- Needed: 6,000 a year of the ring that carries the magnets of a small outrunner. The motor is also held by this ring.
- Heights are from the motor's mounting face, along its axis.
- Magnets: fourteen arcs, each 20° wide, 6 mm long and 1.7 mm thick, from 4.8 to 10.8 mm, 25.96 mm across outside. They put about 1.1 T into the air gap, and their flux must return through the ring.
- End cap: spigot 26.03 mm, from 10.8 to 12 mm, with a 29.2 mm rim above it. It is pressed in with retaining compound.
- Base: 28.2 mm across, up to 4 mm high. It turns against the ring and the holder, and must not be touched.
- Holder: an aluminium plate 4 mm thick with a split bore of 28.5 H7, lying from 5 to 9 mm. The motor enters from the cap's side and must stop at that height by itself. The holder closes only a few hundredths of a millimetre.
- Load: 610 N mm of tipping in a 10 g landing.

The flux decides the material, mild steel, turned from tube and blackened. Half of each magnet's flux crosses the wall: 2.1 × 6 mm × 1.1 T over a wall of 1.25 × 7.6 mm is about 1.5 T, which S235 carries.

The bore is 26 mm, which leaves 0.04 mm for glue round the magnets and sits 0.03 mm tight on the cap's spigot. The thin ring bears no more, so retaining compound holds it too. The ring starts at 4.4 mm, 0.4 mm above the turning base, and ends at 12 mm.

The outside does the holding. A band of 28.51 js7 lies between 0.02 mm tight and 0.02 mm loose in the split bore, so the holder's small travel goes into grip. At 9 mm the ring steps out to 29.2 mm, and this 0.35 mm step meets the plate and sets the depth. An undercut 0.5 mm wide and 0.1 mm deep clears the corner, so the step sits flat against the plate's edge. The band's leading edge is chamfered 0.2 mm to start it in the bore.

The model, in FreeCAD:

```python
"""Flux ring."""

import FreeCAD as App
import Part
from FreeCAD import Vector

MOTOR_PROUD = 5  # from the motor's mounting face to the holder
THICK = 4
EDGE_BREAK = 0.2
RING_BORE = 28.5
MOTOR_L = 14
CAP_T = 2
RIM_GAP = 0.4
BAND_OVER = 0.01  # the band, js7, lies in the middle of the split bore's H7, so the holder has next to no play to close before it grips
BELL_STEP = 0.35  # a clamped motor goes in from behind until its bell's step meets the plate
STEP_Z, UNDERCUT_W, UNDERCUT_H = MOTOR_PROUD + THICK, 0.5, 0.1
AIR_GAP = 0.3
MAGNET_T = 1.7

band, d, rim, stator = RING_BORE + BAND_OVER, RING_BORE + 2 * BELL_STEP, 4, 22
ring_bore = stator + 2 * (AIR_GAP + MAGNET_T)


def turned(profile):
    """Revolves a closed profile of (diameter, z) about z."""
    points = [Vector(d / 2, 0, z) for d, z in profile]
    face = Part.Face(Part.makePolygon(points + points[:1]))
    return face.revolve(Vector(0, 0, 0), Vector(0, 0, 1), 360)


low, high = rim + RIM_GAP, MOTOR_L - CAP_T
root = band - 2 * UNDERCUT_H
outside = [(band - 2 * EDGE_BREAK, low), (band, low + EDGE_BREAK), (band, STEP_Z - UNDERCUT_W), (root, STEP_Z - UNDERCUT_W), (root, STEP_Z), (d, STEP_Z)]

result = turned([(ring_bore, low), *outside, (d, high), (ring_bore + 2 * EDGE_BREAK, high), (ring_bore, high - EDGE_BREAK)])
Part.show(result)
```
